- Carries the slewing bearing of an X-ray stand's arm, in front of a fixed column panel.
- Datum: the arm's axis (x, z), and distance forward from the panel.
- Bearing: outer ring 210 mm, rear face 21 mm forward, twelve 9 mm holes on a 187 mm circle. Its inner ring turns and must stay free inside 150 mm. A ring gear in front of the outer ring has the M8 threads for the screws, which come from behind through plate and ring.
- Side cheeks: inner faces at x ±160, 240 high. Each has a lug 24 high and 7 deep at z 0 that carries the plate during assembly, and M8 screws at z ±45 and ±100, 15 mm forward.
- A round cover, 308 mm outside, is open towards this plate, which must close it.
- Two M10 switch targets, at (96, −85) and (−85, 96).
- Load: 2.2 kN down and 0.9 kN m of tipping; 500 N m about the axis, and 750 N m for up to 2 s.
- Made 200 times a year.

The plate lies from 5 to 25 mm in front of the panel, so it never rubs and the bearing sinks 4 mm into it. That recess, 210.15 mm across, centres the ring; the screws only clamp. The tipping moment puts 4 × 900 / (12 × 0.187) = 1.6 kN on the worst of twelve M8 screws. Their heads sink 9 mm into the back, leaving 7 mm of aluminium under them.

Twenty millimetres also gives the edges enough depth for M8 threads in their middle. Notches 24.1 mm high take the cheeks' lugs, and at 13 mm deep they leave room beyond the 7 mm reach.

A 320 × 240 rectangle wouldn't close the round cover above and below, so lobes of 152 mm radius are added. I mill it from 6061 plate, and cut the recess's floor and wall in one set-up, so that the bearing sits flat and square.

The model, in CadQuery:

```python
"""Hub plate. x and z start from the arm's axis, y from the panel's face; forward is -y."""

import math
import cadquery as cq

TURN_RANGE = (-30, 120)                         # + raises the tube
TURN_OVERRUN = 4
CARRIAGE_X = 160
CARRIAGE_Z = 120
PLATE_T = 20
CHEEK_LUG, CHEEK_NOTCH = (24, 7), 13            # the lugs that carry the arm: height, reach; depth of their notches
HUB_PLATE_BACK = -5
HUB_PLATE_FRONT = HUB_PLATE_BACK - PLATE_T
RING_OD = 210
OUTER_PCD = 187
RING_BACK = HUB_PLATE_FRONT + 4
HUB_COVER_D = 308
CLEAR = {3: 3.4, 4: 4.5, 5: 5.5, 6: 6.6, 8: 9, 10: 11, 12: 13.5}        # ISO 273 medium
SINK = {4: 8, 5: 10, 6: 11, 8: 15, 10: 18}


def polar(r, angle):
    return (r * math.cos(math.radians(angle)), r * math.sin(math.radians(angle)))


CHEEK_Z = (-100, -45, 45, 100)
TURN_ENDS = (TURN_RANGE[0] - TURN_OVERRUN, TURN_RANGE[1] + TURN_OVERRUN)
TURN_SENSORS = [(127, -17), (127, 17)]
TURN_TARGETS = [
    polar(math.hypot(x, z), math.degrees(math.atan2(z, x)) + end)
    for (x, z), end in zip(TURN_SENSORS, TURN_ENDS)
]    # each covers its switch at the stop


def make_hub_plate():
    back = cq.Workplane("XZ", origin=(0, HUB_PLATE_BACK, 0))
    middle = (HUB_PLATE_FRONT + HUB_PLATE_BACK) / 2

    # close the hub cover from behind
    lobes = back.circle(HUB_COVER_D / 2 - 2).extrude(PLATE_T)
    plate = (
        back.rect(2 * CARRIAGE_X, 2 * CARRIAGE_Z)
        .extrude(PLATE_T)
        .union(lobes)
        .edges("|Y")
        .edges("not (<X or >X)")
        .fillet(12)
    )

    # notches for the arm's lugs, and the cheeks' screw holes
    notch = cq.Workplane("XY").box(2 * CHEEK_NOTCH, PLATE_T, CHEEK_LUG[0] + 0.1).edges("|Y").fillet(6)
    for side in (-1, 1):
        cheek_holes = (
            cq.Workplane("YZ", origin=(side * CARRIAGE_X, middle, 0))
            .pushPoints([(0, z) for z in CHEEK_Z])
            .circle(8 / 2)
            .extrude(-side * 23)
        )
        plate = plate.cut(notch.translate((side * CARRIAGE_X, middle, 0))).cut(cheek_holes)

    # the ring's seat with its lead-in, and the bore behind it
    seat_r = (RING_OD + 0.15) / 2
    bore = (
        cq.Workplane("XY")
        .polyline([
            (0, HUB_PLATE_FRONT),
            (seat_r + 1, HUB_PLATE_FRONT),
            (seat_r, HUB_PLATE_FRONT + 1),
            (seat_r, RING_BACK),
            (150 / 2, RING_BACK),
            (150 / 2, HUB_PLATE_BACK),
            (0, HUB_PLATE_BACK),
        ])
        .close()
        .revolve(360, (0, 0, 0), (0, 1, 0))
    )
    plate = plate.cut(bore)

    # the ring's screws, counterbored from the back
    plate = (
        plate.copyWorkplane(cq.Workplane("ZX", origin=(0, HUB_PLATE_BACK, 0)))
        .polarArray(OUTER_PCD / 2, 0, 360, 12)
        .cboreHole(CLEAR[8], SINK[8], 8 + 1)
    )

    targets = back.pushPoints(TURN_TARGETS).circle(10 / 2).extrude(PLATE_T)
    return plate.cut(targets)


result = make_hub_plate()
```
